- A swinging arm on a sewer crawler's camera lift turns on this pivot; the arm has one at each end.
- Datum: the arm's middle plane, x toward the tapped lug.
- Plain lug: x = −27 to −16, bore 8. At one of the two places its outer face lies at the bottom of a 13 mm hole, 12 deep.
- Tapped lug: x = 16 to 27, M6 right through.
- Arm: two acetal bushes, bore 8, with sleeves at x = ±5.9 to ±14.9. Soaking closes them by about 0.02.
- Load: 1 kN across the pin, shared by the bushes; slow swings of 66°.
- Must come out from one side with a hand tool.
- Sewage and grit; 240 a year.

One side is plain and the other tapped, so this becomes a shouldered screw, turned from 303 stainless.

The shank is 7.9 mm, which leaves 0.1 of play in the bushes, or 0.08 once they are soaked. It is 43.2 long: it runs through the plain lug and its shoulder seats on the tapped lug's inner face, so that tightening does not pinch the arm. From the plain lug's outer face to that seat is 43. A shank of just 43 would leave the head no gap, and the head might land first, which draws the lugs together and leaves the shoulder loose. The shank is made to ± 0.05, and the designers of the lugs are asked to hold their 43 to ± 0.1; the gap under the head is then 0.05 to 0.35. In the 11 mm lug lie 2 mm of thread relief and 9 mm of M6 thread.

Each bush brings 500 N. From its middle to the middle of the plain lug is 11.1 mm, so the shank bends with 5.5 N m, or 115 MPa. The thread relief behind the shoulder is only 4.6 mm across and carries 500/16.6 = 30 MPa in shear. The shoulder must be tight, so that bending goes through its face and not through the relief.

The 12 mm head goes down the 13 mm hole, and a 4 mm hexagon socket turns it there.

CAD program (build123d, mm):

```python
"""Arm pin. z = 0, under the head, is the brief's x = -27.2; the thread points to -z, which is the brief's +x."""

from build123d import *

PITCH = {2: 0.4, 2.5: 0.45, 3: 0.5, 4: 0.7, 5: 0.8, 6: 1, 8: 1.25}
LUG_IN = 16
LUG_OUT = 27
ARM_BUSH = (8, 10, 10, 15)
PIVOT_PLAY = 0.1  # of the pins in these bushes, which run in sewage; soaked acetal takes up 0.02 of it
ARM_PIN_HEAD = (12, 3.5)
HEAD_GAP = 0.2  # between head and plain lug, so that the shoulder seats first
UP = (0, 0, 1)
TOP_DOWN = (Align.CENTER, Align.CENTER, Align.MAX)


def outline(points, plane=Plane.XY):
    """A face through (x, y) corners; a third number rounds that corner."""
    area = sum(a[0] * b[1] - b[0] * a[1] for a, b in zip(points, [*points[1:], points[0]]))
    with BuildSketch() as sketch:
        Polygon(*[p[:2] for p in (points if area > 0 else points[::-1])], align=None)
        for x, y, radius in (p for p in points if len(p) > 2):
            fillet(sketch.vertices().sort_by_distance((x, y, 0))[0], radius)
    return plane * sketch.sketch


def section(profile):
    """The half section (radius, z) of a turned piece."""
    return outline(profile, Plane.XZ)


def facing(way, *points):
    """Places on a face that looks that way."""
    return Locations(*[Plane(origin=p, z_dir=way).location for p in points])


def bore(d, depth, lead=0.0):
    Cylinder(d / 2, depth, align=TOP_DOWN, mode=Mode.SUBTRACT)
    if lead:
        Cone(d / 2, d / 2 + lead, lead, align=TOP_DOWN, mode=Mode.SUBTRACT)


def pin_profile(head, d, length, thread, thread_l):
    """A shouldered pivot screw: its head stands on z = 0, its thread ends in a relief."""
    r, tip, root = (d - PIVOT_PLAY) / 2, -length - thread_l, thread / 2 - 0.7 * PITCH[thread]
    return [(0, tip), (root, tip), (thread / 2, tip + thread / 2 - root), (thread / 2, -length - 2), (root, -length - 2), (root, -length), (r - 0.3, -length), (r, 0.3 - length), (r, 0),
            (head[0] / 2, 0), (head[0] / 2, head[1] - 1), (head[0] / 2 - 1, head[1]), (0, head[1])]


ARM_PIN_L = LUG_OUT + LUG_IN + HEAD_GAP
PIN_SOCKET = (4, 3.5)
ARM_PIN = pin_profile(ARM_PIN_HEAD, ARM_BUSH[0], ARM_PIN_L, 6, 11)
profile = ARM_PIN

top = profile[-1][1]
with BuildPart() as pin:
    revolve(section(profile), Axis.Z)
    with facing(UP, (0, 0, top)):
        bore(PIN_SOCKET[0], PIN_SOCKET[1] + 1)
    with BuildSketch(Plane.XY.offset(top)):
        RegularPolygon(PIN_SOCKET[0] / 2, 6, major_radius=False)
    extrude(amount=-PIN_SOCKET[1], mode=Mode.SUBTRACT)

result = pin.part
```
